- Bracket that carries a lamp and camera mast in front of a robot's junction can.
- Datum: the mast's pan axis; (rearward, sideways) in mm.
- The can's lid lies below the part's rear end, with its axis at (124, 0). A dome on it is 104 across at its root and 18 high. Two M8 rods come up at (66, ±33.5).
- A 60 mm square block hangs underneath from four M6 screws at (±23, ±23).
- The mast's 25 mm spindle passes through; its 46 mm shoulder turns on the top face. A 6 mm pin, 17.5 from the axis, reaches 4 mm below that face and points rearwards when the lamps look ahead.
- Pan must stop at 60° each way.
- Mast, lamps and block weigh 3.4 kg, with their centre of mass up to 40 mm ahead of the pan axis; allow 3 g for crane jerks.
- 30 a year, fresh water.

The plate is a short cantilever from the two rods. Its load is 3.4 kg × 3 × 9.81 = 100 N at 66 + 40 = 106 mm, or 10.6 N m. Across the rod holes 72 × 8 mm remains, so the stress is about 14 MPa. Strength would allow thinner sheet, but 8 mm also houses the 4 mm of stop pin clear of the block underneath.

All its functions are holes and edges in one plane, so it is laser cut from 5052-H32. The spindle's hole is 30 mm. An arc 6.6 mm wide, on the pin's 17.5 mm radius, opens into it on the rear side; its ends stop the pan without any added part, but at 61° each way. That misses the need by 1°, because the arc is drawn to 60° and the pin has 0.3 mm of play at each end. The arc must be drawn to 59° each way; the pin then stops at 60°. The opening reaches 20.8 mm from the axis, still under the mast's 23 mm shoulder.

The rear edge is cut back to a 54 mm radius about the can's axis, 2 mm clear of the dome. The plate widens from 68 to 90 mm there, to hold the rods.

The model, in CadQuery:

```python
"""Mast plate."""

import math
import cadquery as cq

SIDES = (-1, 1)  # left, right
CLEAR = {3: 3.4, 4: 4.5, 5: 5.5, 6: 6.6, 8: 9, 10: 11, 12: 13.5}  # ISO 273 clearance holes
CAN_X = 160
CAN_RODS = (6, 134)
DOME_D = 100
MAST_X = 36
MAST_PLATE_THICK = 8
MAST_PLATE_W = 90
MAST_BLOCK = 60
MAST_SCREWS = 23
SPINDLE_D = 25
STOP_PIN_R = 17.5
STOP_PIN_D = 6
PAN_RANGE = 60


def sin(a):
    return math.sin(math.radians(a))


def cos(a):
    return math.cos(math.radians(a))


def polar(r, a):
    return (r * cos(a), r * sin(a))


def ring(bolts, start=0):
    """Places on a bolt circle."""
    return [polar(bolts[1] / 2, start + k * 360 / bolts[0]) for k in range(bolts[0])]


ROD_HOLES = ring(CAN_RODS, 30)
MAST_HOLES = [(a * MAST_SCREWS, b * MAST_SCREWS) for a in SIDES for b in SIDES]

can, half, front = CAN_X - MAST_X, MAST_PLATE_W / 2, -MAST_BLOCK / 2 - 4
plate = (
    cq.Workplane("XY")
    .polyline([(front, front), (can - 70, -half), (can - 44, -half), (can - 44, half), (can - 70, half), (front, -front)])
    .close()
    .extrude(MAST_PLATE_THICK)
)
plate = plate.edges("|Z and (not (<X or >X))").fillet(20)
plate = plate.edges("|Z and >X").fillet(4)
plate = plate.edges("|Z and <X").fillet(9)

plate = (
    plate.faces(">Z")
    .workplane(origin=(0, 0, 0))
    .hole(SPINDLE_D + 5)
    .pushPoints([(can, 0)])
    .hole(DOME_D + 8)
    .pushPoints([(can + x, y) for x, y in ROD_HOLES if x < -1])
    .hole(CLEAR[8])
    .pushPoints(MAST_HOLES)
    .hole(CLEAR[6])
)

slot_r = (STOP_PIN_D + 0.6) / 2
inner, outer = STOP_PIN_R - slot_r, STOP_PIN_R + slot_r
end_x, end_y = polar(STOP_PIN_R, PAN_RANGE)
tip_x, tip_y = end_x - slot_r * sin(PAN_RANGE), end_y + slot_r * cos(PAN_RANGE)
stop_slot = (
    cq.Workplane("XY")
    .moveTo(*polar(inner, -PAN_RANGE))
    .threePointArc((inner, 0), polar(inner, PAN_RANGE))
    .threePointArc((tip_x, tip_y), polar(outer, PAN_RANGE))  # its ends stop the pan
    .threePointArc((outer, 0), polar(outer, -PAN_RANGE))
    .threePointArc((tip_x, -tip_y), polar(inner, -PAN_RANGE))
    .close()
    .extrude(MAST_PLATE_THICK)
)

result = plate.cut(stop_slot)
```
